In a robot joint, this part takes the torque from the gear to the next arm link. Sizes in mm; z = 0 is the front face of the bearing's inner ring, +z points to the motor.

- Inner ring: bore 120, eight M6 threads on a 131 circle. The fixed outer ring starts at diameter 144.1.
- Gear cup: face at z = 3, bore 34, 15 thick, eight M12 threads on a 54 circle.
- Link socket: bore 164, mouth at z = −9, 20 deep toward −z. Two opposite 6 mm dowels and twenty M5 screws enter radially at z = −18. The dowels end at a radius of 73.2 and must be removable inward.
- Fixed seal: z = −7.5 to −0.5; its lip, diameter 160, ends at z = −1.5.
- Cable tube: outside 25, bore 23, starts at z = −8, turns with this part.
- 1140 N m of torque, 1290 N m of tilting, 20 rpm.
- Every gram loads the joints before it.
- 200 a year.

Everything here is concentric, so I turn it from bar and drill it in a jig. Without the screws' grip, each dowel would carry 1140 / 0.164 = 7.0 kN. It reaches 8.8 mm into the rim, so it would press 132 MPa on the hole, which 7075-T6 takes easily at a third of steel's weight. The rim is 11 mm thick, to give the M5 screws their thread.

The front is a dish 17 mm deep, so the M6 and M12 heads disappear inside the spigot. Its floor is 12 mm thick under the bearing ring and 15 mm under the gear cup. Both bolt circles are turned half a pitch from the dowels, which can then be driven inward between the heads.

Two pilots, 119.96 and 33.96 mm, centre bearing and gear with 0.04 mm of play. The tube's seat is 0.03 mm tight. The seal rubs on the 160 mm land at only 0.17 m/s, so I leave it bare; its wear is to be tested.

CAD program (CadQuery, mm):

```python
"""Large output flange. Here z = 0 is the housing's front face, which is z = -8 in the brief."""

import cadquery as cq

CLEARANCE = {2.5: 2.9, 3: 3.4, 4: 4.5, 5: 5.5, 6: 6.6, 8: 9.0, 10: 11.0, 12: 13.5, 16: 17.5}
LEAD_IN = 0.5
SLIP = 0.04  # play of a pilot in its bore
SOCKET_PLAY = 0.06  # of a link's spigot in its socket
PRESS = 0.03  # interference of a cable tube in its seat
SEAM_GAP = 1

# The socket at the end of a link
socket = 164
depth = 20
rim = 11  # wall of the spigot
port_m = 5
count = 20
inset = 9  # from the mouth to the axes of its screws and dowels
dowel = 6

tube = 25
tube_bore = 23

land = 160
web = 4
bearing_z = 8
bearing = (120, 143.5, 28)  # bore, raceway, width
m = 6
inner_bolts = (8, 131)  # count, circle
boss = (72, 15, 12, 34)  # flexspline: diameter, width, thread, pilot bore
boss_bolts = (8, 54)
boss_z = bearing_z + m / 2


def output_flange_profile():
    """Its wide pilot centres the roller bearing and its nose the flexspline; the cable tube is pressed into the nose."""
    c = LEAD_IN
    r, front, pilot = (socket - SOCKET_PLAY) / 2, -SEAM_GAP - depth, (bearing[0] - SLIP) / 2
    bore, seat, race = tube_bore / 2, (tube - PRESS) / 2, bearing[1] / 2 - 1.5
    nose, tip = (boss[3] - SLIP) / 2, boss_z + boss[1] - 2
    return [
        (bore, 0), (bore, 1 - web), (bore + 1, -web), (r - rim, -web),
        (r - rim, front), (r - c, front), (r, front + c), (r, -SEAM_GAP),
        (land / 2, -SEAM_GAP), (land / 2, bearing_z - 1.5), (land / 2 - 1, bearing_z - 0.5),
        (race, bearing_z - 0.5), (race, bearing_z),
        (pilot, bearing_z), (pilot, boss_z - c), (pilot - c, boss_z),
        (nose, boss_z), (nose, tip - c), (nose - c, tip),
        (seat + c, tip), (seat, tip - c), (seat, 0),
    ]


def bolt_holes(bolts, diameter):
    """Half a pitch off the line of the port's dowels, which are driven through to take the joint off."""
    number, circle = bolts
    return (
        cq.Workplane("XY", origin=(0, 0, -web))
        .polarArray(circle / 2, 180 / number, 360, number)
        .circle(diameter / 2)
        .extrude(web + boss_z)
    )


def radial_holes(number, start, diameter):
    """Holes through the spigot's wall, from the outside towards the axis."""
    hole = cq.Solid.makeCylinder(diameter / 2, rim + 1, cq.Vector(0, 0, 0), cq.Vector(-1, 0, 0))
    return (
        cq.Workplane("XY", origin=(0, 0, -SEAM_GAP - inset))
        .polarArray(socket / 2, start, 360, number)
        .eachpoint(lambda loc: hole.moved(loc), useLocalCoordinates=True)
    )


result = (
    cq.Workplane("XZ")
    .polyline(output_flange_profile())
    .close()
    .revolve(360, (0, 0, 0), (0, 1, 0))
    .cut(bolt_holes(inner_bolts, CLEARANCE[m]))
    .cut(bolt_holes(boss_bolts, CLEARANCE[boss[2]]))
    .cut(radial_holes(count, 180 / count, port_m))
    .cut(radial_holes(2, 0, dowel))
)
```
